The parachute hatch on a drone's tail must turn on a fixed 2 mm cross pin and, once it has swung up by 90°, lift off it freely; the same spot must lead the motor's cooling air inward through a hole in the hatch. Seen from the pin, the 0.8 mm hatch skin ends 13 mm ahead, its hole runs from 62 to 24 mm ahead and widens from 8 to 22 mm, and its outside lies 15 mm above the pin at the hole's front end; the tail has two slots 3.6 mm wide, 12.5 mm either side of the middle, where the pin is exposed; they end 6 mm behind it. At 100 km/h suction lifts this end with about 12 N. One goes into each of 100 aircraft a year.

Hinge and air duct lie in the same place, so one piece does both: a sloping floor between two cheeks, bonded under the hatch. The cheeks are 3 mm thick and 22 mm apart, which matches the wide end of the hole and leaves 0.6 mm of play in the tail's slots.

The floor drops about 17 mm over the hole's 38 mm length, roughly 25°, and so turns the air inward.

Each cheek runs aft as an arm 7 mm high with a slot of 2.3 mm round the pin, open at its rear end. With the hatch shut, the arm holds it down against the 12 N, with more than 2 mm of material above and below the pin. With the hatch upright, the open end points down and the hatch lifts away.

The top follows the curved skin for the glue. Such a shape, 100 times a year, is sintered from PA12 and painted.

The part in build123d (millimetres):

```python
"""Hinge leaf. The inlet's ramp between two cheeks. Their hooks open aft, so that the hatch leaves its pin once it has swung up.

Drawn in the aircraft's frame: x to the left, y aft, z up. The pin lies along x at y = 912, z = 44.
"""

import functools
import math
from bisect import bisect
from build123d import *

HALF_SPAN = 1404.5
WING_ROOT = (223, 31, 462, 4.5, 50)  # on the centreline: leading edge y and z, chord, trailing edge z, thickness
WING_TIP = (974, -9, 246, -15, 23)
CAMBER, REFLEX = 0.07, 0.85  # low-moment mean line
TRAIL = 1.75  # trailing edge thickness: two skins and their bond line
WALL = 0.8
GLUE = 0.15  # bond line
POD = [  # y, half width, half width of the shoulder that fairs into the wing, bottom, top, widest line, fullness above and below
    (230, 57.5, 57.5, -57, 56, 30, 2, 2.5),
    (256, 57.5, 57.5, -57, 55.5, 29, 2, 2.5),
    (350, 57.5, 96, -57, 55, 22, 2, 2.4),
    (450, 57, 100, -57, 55, 16, 2, 2.3),
    (550, 57, 68, -56, 59.5, 11, 2.1, 2.2),
    (660, 56.5, 56.5, -52.5, 63.5, 6, 2.2, 2.1),
    (790, 52, 52, -44.5, 63.5, -1, 2.1, 2.1),
    (880, 45, 45, -37, 56, -6, 2.1, 2),
    (915, 40.5, 40.5, -31.5, 51, -6, 2.1, 2),
    (955, 32.5, 32.5, -25, 40, 3, 2, 2),
    (985, 28, 28, -21, 35, 7, 2, 2),
    (1060, 23.5, 23.5, -16.5, 30.5, 7, 2, 2),
]
POD_REAR = 900
TAIL_END = 1060
INLET = (850, 888, 8, 22)  # the motor's air inlet, sunk in the hatch's crown: front and rear y, front and rear width
HATCH_PIN = (912, 44)
CHEEK_T, LEAF_R, LEAF_HOOK, RAMP_END_Z = 3, 3.5, 4, 42


def mix(a, b, share):
    return a + (b - a) * share


def foil_point(row, f, side, inset):
    """y and z of a section's upper (1), lower (-1) or mean (0) line at the share f of its chord."""
    y, z, chord, z_trail, thick = row

    def at(f):
        half = 5 * thick * (0.2969 * f**0.5 - 0.126 * f - 0.3516 * f**2 + 0.2843 * f**3 - 0.1036 * f**4) + TRAIL / 2 * f
        return y + chord * f, mix(z, z_trail, f) + CAMBER * chord * f * (1 - f) * (REFLEX - f) + side * half

    (y0, z0), (y1, z1) = at(f), at(f + 1e-9)
    slope, sweep = math.atan2(z1 - z0, y1 - y0), math.atan2(WING_TIP[0] - WING_ROOT[0], HALF_SPAN)
    return y0 + side * inset * math.sin(slope) * (1 - f) / math.cos(sweep), z0 - side * inset * math.cos(slope)


def wing_point(x, f, side, inset=0):
    return (x, *(mix(a, b, abs(x) / HALF_SPAN) for a, b in zip(foil_point(WING_ROOT, f, side, inset), foil_point(WING_TIP, f, side, inset))))


def chord_y(x, f):
    return wing_point(x, f, 0)[1]


def wing_z(x, y, side, inset=0):
    low, high = 0, 1
    for _ in range(22):
        f = (low + high) / 2
        low, high = (f, high) if wing_point(x, f, side, inset)[1] < y else (low, f)
    return wing_point(x, f, side, inset)[2]


def parting_z(x, y):
    """The surface through the chords, on which upper and lower skins meet."""
    (_, y0, z0), (_, y1, z1) = wing_point(x, 0, 0), wing_point(x, 1, 0)
    return mix(z0, z1, (y - y0) / (y1 - y0))


def eased(rows, at):
    """A row between the given ones, on curves that never overshoot them."""
    rates = [[(v - u) / (b[0] - a[0]) for u, v in zip(a, b)] for a, b in zip(rows, rows[1:])]
    slopes = [rates[0], *([2 * p * q / (p + q) if p * q > 0 else 0 for p, q in zip(a, b)] for a, b in zip(rates, rates[1:])), rates[-1]]
    k = min(max(bisect([row[0] for row in rows], at) - 1, 0), len(rows) - 2)
    h = rows[k + 1][0] - rows[k][0]
    t = (at - rows[k][0]) / h
    return [(1 + 2 * t) * (1 - t) ** 2 * a + t * (1 - t) ** 2 * h * p + t * t * (3 - 2 * t) * b + t * t * (t - 1) * h * q for a, b, p, q in zip(rows[k], rows[k + 1], slopes[k], slopes[k + 1])]


@functools.cache
def pod_row(y):
    return eased(POD, y)


def pod_point(y, angle, inset=0, side=-1):
    """A point round the fuselage; side 1 takes the shoulder's width."""

    def at(y, angle):
        _, half, shoulder, bottom, top, mid, upper, lower = pod_row(y)
        c, s = math.cos(math.radians(angle)), math.sin(math.radians(angle))
        high, n = (top - mid, upper) if s > 0 else (bottom - mid, lower)
        r = (abs(c) ** n + abs(s) ** n) ** (-1 / n)
        return Vector((shoulder if side > 0 else half) * r * c, y, mid + high * r * abs(s))

    normal = (at(y + 0.5, angle) - at(y - 0.5, angle)).cross(at(y, angle + 0.5) - at(y, angle - 0.5)).normalized()
    across = Vector(normal.X, 0, normal.Z)
    return at(y, angle) - across * (inset / across.length**2)


def skin_z(x, y, side):
    """Height of the upper (1) or lower (-1) skin; beside the aircraft, of the parting."""
    heights = [parting_z(x, y)]
    if chord_y(x, 0) < y < chord_y(x, 1):
        heights.append(wing_z(x, y, side))
    _, half, shoulder, bottom, top, mid, upper, lower = pod_row(min(max(y, POD[0][0]), TAIL_END))
    half, crown, n = (shoulder, top, upper) if side > 0 else (half, bottom, lower)
    if abs(x) < half:
        heights.append(mix(mid, crown, (1 - abs(x / half) ** n) ** (1 / n)))
    return side * max(side * z for z in heights)


HOOP = range(-90, 270, 15)


def hoop(points):
    return Wire([Edge.make_spline(points, periodic=True, parameters=list(range(len(points) + 1)))])


def pod_hoop(y, inset=0, side=-1):
    return hoop([pod_point(y, angle, inset, side) for angle in HOOP])


@functools.cache
def pod_body(y0, y1, inset=0, side=-1):
    count = max(round((y1 - y0) / 18), 2)
    return Solid.make_loft([pod_hoop(mix(y0, y1, k / count), inset, side) for k in range(count + 1)])


def under_hatch(y0, y1):
    return pod_body(y0, y1, WALL + GLUE, 1)


(y, z), (front, rear, _, width) = HATCH_PIN, INLET
top, end = skin_z(0, front, 1), POD_REAR - 4
with BuildPart() as duct:
    with BuildSketch(Plane.YZ):
        Polygon((front - 6, top + 2), (front - 6, top - 5), (rear, z - LEAF_R), (end, z - LEAF_R), (end, top + 2), align=None)
    extrude(amount=width / 2 + CHEEK_T, both=True)
    add(under_hatch(front - 10, POD_REAR), mode=Mode.INTERSECT)
with BuildPart() as leaf:
    with BuildSketch(Plane.YZ):
        with Locations((rear, z)):
            Rectangle(y + LEAF_HOOK - rear, 2 * LEAF_R, align=(Align.MIN, Align.CENTER))
        with Locations((y + LEAF_HOOK, z)):
            SlotCenterToCenter(2 * LEAF_HOOK, 2.3, mode=Mode.SUBTRACT)
    extrude(amount=width / 2 + CHEEK_T, both=True)
    add(duct.part)
    with BuildSketch(Plane.YZ):
        Polygon((front, top), (rear, RAMP_END_Z), (rear, z - 10), (y + 10, z - 10), (y + 10, top), align=None)
    extrude(amount=width / 2, both=True, mode=Mode.SUBTRACT)

result = leaf.part
```
